We need the piece that joins a goggle's eyecup to its hinge at the nose. All sizes are from the hinge pin's axis, which is upright.

The pin is 2.5 mm across, and the bridge leaves 9.6 mm of height on it for your part. The cup's nasal wall, 0.5 mm brass and painted afterwards, is a flat face parallel to the pin and 5.1 mm from its axis. It is flat from 5.6 mm behind the pin, and 9.4 mm high. The rubber cushion's lip starts at 13.6 mm. Ahead of the flat the lens rim bulges out: a bead of 2.5 mm radius, centred 2.1 mm behind the pin and 4.6 mm to the side.

A strap snatch pulls 50 N on the pin, nearly square to the wall and away from it. The cup is work-hard and must not be heated above 250 °C. Outdoor use, salt air. 60,000 a year, and one piece should serve left and right.

Pulled square to the wall, this is a short bracket in bending. I make it from 1 mm half-hard brass strip, 9.2 mm high, blanked and curled in a progressive die. It is the same above and below its middle, so it turns over for the other side.

The loop has a 2.6 mm bore and is 4.6 mm across outside, which clears the rim's bead by about 0.25 mm. The strip then passes behind the bead and bends onto the wall 7.5 mm behind the pin. There the stress is 50 x 7.5/(9.2 x 1²/6) = 245 MPa, against a yield of about 330.

The foot ends at 13.5 mm, just short of the cushion. Two 1.6 mm holes, 4.6 mm apart, take rivets that locate it. Rivets alone would leave 555 N·mm on the holed section, about 555 MPa, so the foot is also soft-soldered to the wall.

The part in OpenSCAD (millimetres):

```openscad
// Hinge leaf.

$fn = 96;

LENS_R = 56.8; // midway between the lens's faces
LENS_AXIS = [21, 61];
CUP_T = 0.5;
CUP_DEPTH = 13.5;
CUP_ANGLE = 27;
LEDGE = 0.6; // the wall steps in behind the lens, further where it flares, and seats the glass against a blow
LEDGE_GAIN = 0.4;
NOSE_ANGLE = -4.5;
NOSE_FLARE = 1;
T = 1;
BEND_R = 0.8;
HINGE_X = 14;
LOOP_D = 2.6;
CURL = 290;
LEAF_W = 9.2;
LEAF_BEND = 5.4;
LEAF_TAIL = 11.4;
RIVET_HOLE = 1.6;
RIVET_AT = 9;
RIVET_PITCH = 4.6;
LOOP_R = (LOOP_D + T) / 2;
BEND_MID = BEND_R + T / 2;
eps = 0.01;

// The flat seat on the cup's nose side, seen from above: x outward from the wall, y along it
ledge = LEDGE + LEDGE_GAIN * NOSE_FLARE;
seat_angle = 180 + CUP_ANGLE + atan2(NOSE_FLARE + ledge, CUP_DEPTH);
outward = [cos(seat_angle), sin(seat_angle)];
rim = LENS_AXIS + LENS_R * [sin(NOSE_ANGLE), -cos(NOSE_ANGLE)];
LEAF_SEAT = rim - (ledge - CUP_T) * outward - [HINGE_X, 0];

function on_seat(x, y) = LEAF_SEAT + x * outward + y * [-outward[1], outward[0]];

// The strip curls round the pin, runs straight to the bend, and then lies along the seat
bend = on_seat(T / 2 + BEND_MID, -LEAF_BEND);
tail = on_seat(T / 2, -LEAF_TAIL);
rise = atan2(bend[1], bend[0]) - asin((BEND_MID + LOOP_R) / norm(bend));
along = seat_angle - 90;

// Where a line heading one way touches a circle on its left (r > 0) or right.
function touch(p, r, way) = p + r * [sin(way), -cos(way)];

// The points of an arc, as the heading turns from one way to another.
function arc(p, r, start, end) =
    let (steps = ceil(abs(end - start) * $fn / 360))
    [for (i = [0 : steps]) touch(p, r, start + (end - start) * i / steps)];

// The points along one face of the strip, offset to the right of its centre line.
function face(offset) = concat(
    arc([0, 0], offset - LOOP_R, rise + CURL, rise),
    arc(bend, offset + BEND_MID, rise, along),
    [touch(tail, offset, along)]
);

module leaf() {
    a = face(T / 2);
    b = face(-T / 2);
    linear_extrude(LEAF_W, center = true)
        polygon(concat(a, [for (i = [len(b) - 1 : -1 : 0]) b[i]]));
}

module rivets() {
    translate(LEAF_SEAT)
        rotate(seat_angle)
            for (side = [1, -1])
                translate([-T, -RIVET_AT, side * RIVET_PITCH / 2])
                    rotate([0, 90, 0])
                        cylinder(d = RIVET_HOLE, h = 2 * T + eps);
}

difference() {
    leaf();
    rivets();
}
```
